- Leads a motor's six winding wires out through its aluminium barrel, protects them from the edge and holds them still.
- Datum: the barrel's axis. The wall runs from radius 79 to 85. On top it has a window with round ends, 32 mm across the axis and 14 along it, which narrows inward by 3° a side.
- The wires come in two sleeves, each 6.9 mm across, 16 mm apart, side by side across the axis.
- The winding lies just below, at radius 74, and can reach 130 °C.
- It is slid along the sleeves and pushed home from outside by hand. It must stay there without screws or glue.
- One a motor, so 5,000 a year.

Heat from the winding rules out the cheaper rubbers, so it is silicone, compression moulded.

The body fills the window. A flange 1.5 mm thick lies on the barrel outside, and a bead of the same height snaps out under the wall. The bead reaches about 1 mm past the window's edge, and its lower edge has a 1 mm chamfer to lead it in. Both follow the barrel's curve, so they bear all round. The bead ends at radius 77.5, which leaves 3.5 mm to the winding.

Two bores of 6.5 mm grip the 6.9 mm sleeves, so a pull on the wires is damped before it gets to the coils. The mould parts along the piece's length, and a slide carries the pins for the bores.

The part in CadQuery (millimetres):

```python
"""Grommet. Its flange lies on the barrel, and its bead snaps out under the window"""

import cadquery as cq

FRAME_L = 252
FRAME_R = 85
STOP_R = 79
POST_Y = 96
HEAD_R = 74
LEAD_Z, LEAD_WINDOW, WINDOW_DRAFT = 27, (32, 14), 3  # the frame's window over the front winding head
LEAD_X, LEAD_BORE, GROMMET_LIP = 8, 6.5, 1.5  # each bore of the grommet grips three leads in a sleeve, 6.9 across


def level(y):
    """A workplane over the leads that faces down, towards the shaft."""
    return cq.Workplane("XZ", origin=(0, y, LEAD_Z))


def ring(inner, outer):
    return cq.Workplane("XY").circle(outer).circle(inner).extrude(FRAME_L)


def lead_window():
    """Cored; a hook draws the winding's six leads out through it"""
    return level(FRAME_R + 1).slot2D(*LEAD_WINDOW).extrude(FRAME_R - HEAD_R, taper=WINDOW_DRAFT)


def lead_bores():
    return (
        level(POST_Y)
        .pushPoints([(-LEAD_X, 0), (LEAD_X, 0)])
        .circle(LEAD_BORE / 2)
        .extrude(POST_Y - HEAD_R)
    )


length, width = LEAD_WINDOW
grommet = (
    level(FRAME_R + 2)
    .slot2D(length + 2 * GROMMET_LIP, width + 2 * GROMMET_LIP)
    .extrude(FRAME_R + 2 - HEAD_R, taper=2 * WINDOW_DRAFT)
    .intersect(ring(STOP_R - GROMMET_LIP, FRAME_R + GROMMET_LIP))
    .faces("<Y")
    .edges()
    .chamfer(1)
    .cut(ring(STOP_R, FRAME_R).cut(lead_window()))
    .cut(lead_bores())
)

result = grommet
```
